A carrying handle swings on two pivots behind a robot's tail. Design the right-hand pivot bracket.

Measure from the lower of two M4 threaded inserts in the tail's flat back face; the other is 18 mm above it. The handle's pivot, an M6 screw lying across the robot, is 24 mm behind the face and 1 mm above the datum. The handle's link swings on the inboard side, and its spring washer, 12.5 mm across, bears on the bracket 11.9 mm outboard of the inserts. A track runs past 18 mm outboard and reaches up to 6 mm behind the face, so stay clear of that.

When someone snatches the robot up by its handle, the pivot sees 200 N, mostly straight back. It is used outdoors, in the wet. We need 150 a year, and a mirrored set for the left.

A foot on the tail and a leg beside the link make an angle, so I cut it from 3 mm sheet and bend it once. 5052-H32 takes the 3 mm inside radius and resists the weather without a coating.

The foot is 32 mm high and holds both M4 screws. The leg narrows to an 8 mm radius round the 6.3 mm pivot hole, which still backs the whole spring washer. Its outer face ends 14.9 mm outboard of the inserts, 3.1 mm short of the track. The pivot screw's head stands 3.3 mm proud of that face, but it sits more than 12 mm behind the track.

A straight pull acts 13.4 mm beside the screws and bends the foot there. The net section through the two holes is 23 x 3 mm, so 200 N x 13.4 mm gives 78 MPa, well below yield. The same blank bent the other way makes the left-hand bracket.

The model, in CadQuery:

```python
"""Right bracket. x runs outboard from the robot's centre plane, y forward and z up; the lower insert is at (68, -72, 45)."""

import math
import cadquery as cq

CLEAR = {2: 2.4, 2.5: 2.9, 2.9: 3.3, 3: 3.4, 4: 4.5, 5: 5.5, 6: 6.6}
TAIL_Y = -72
BRACKET_T = 3
HANDLE_PIVOT = (-96, 46)
BRACKET_X = 79.9
BRACKET_Z, BRACKET_FOOT, BRACKET_SCREWS = (38, 70), 60, [(68, 45), (68, 63)]


def polar(r, angle, centre=(0, 0)):
    return centre[0] + r * math.cos(math.radians(angle)), centre[1] + r * math.sin(math.radians(angle))


PIVOT_HOLE = 6.3


def bracket_leg():
    """The leg of a handle bracket from the side, in y and z."""
    root = TAIL_Y - 2 * BRACKET_T - 3
    top = (root, BRACKET_Z[1] - 3)
    rise = math.atan2(top[1] - HANDLE_PIVOT[1], top[0] - HANDLE_PIVOT[0])
    normal = math.degrees(rise + math.acos((8 - 3) / math.dist(HANDLE_PIVOT, top)))
    return (
        cq.Workplane("YZ", origin=(BRACKET_X, 0, 0))
        .moveTo(root + 3, BRACKET_Z[1])
        .lineTo(root, BRACKET_Z[1])
        .threePointArc(polar(3, (90 + normal) / 2, top), polar(3, normal, top))
        .lineTo(*polar(8, normal, HANDLE_PIVOT))
        .threePointArc(polar(8, (normal + 270) / 2, HANDLE_PIVOT), (HANDLE_PIVOT[0], BRACKET_Z[0]))
        .lineTo(root + 3, BRACKET_Z[0])
        .close()
    )


t = BRACKET_T
bend = (BRACKET_X - t, TAIL_Y - 2 * t)

# foot and bend
bracket = (
    cq.Workplane("XY", origin=(0, 0, BRACKET_Z[0]))
    .moveTo(BRACKET_FOOT, TAIL_Y - t)
    .lineTo(bend[0], TAIL_Y - t)
    .threePointArc(polar(t, 45, bend), (BRACKET_X, bend[1]))
    .lineTo(BRACKET_X + t, bend[1])
    .threePointArc(polar(2 * t, 45, bend), (bend[0], TAIL_Y))
    .lineTo(BRACKET_FOOT, TAIL_Y)
    .close()
    .extrude(BRACKET_Z[1] - BRACKET_Z[0])
)

bracket = bracket.union(bracket_leg().extrude(t))

# screw holes in the foot
screws = (
    cq.Workplane("XZ", origin=(0, TAIL_Y, 0))
    .pushPoints(BRACKET_SCREWS)
    .circle(CLEAR[4] / 2)
    .extrude(t)
)

# pivot hole in the leg
pivot = (
    cq.Workplane("YZ", origin=(BRACKET_X, 0, 0))
    .center(*HANDLE_PIVOT)
    .circle(PIVOT_HOLE / 2)
    .extrude(t)
)

result = bracket.cut(screws).cut(pivot)
```
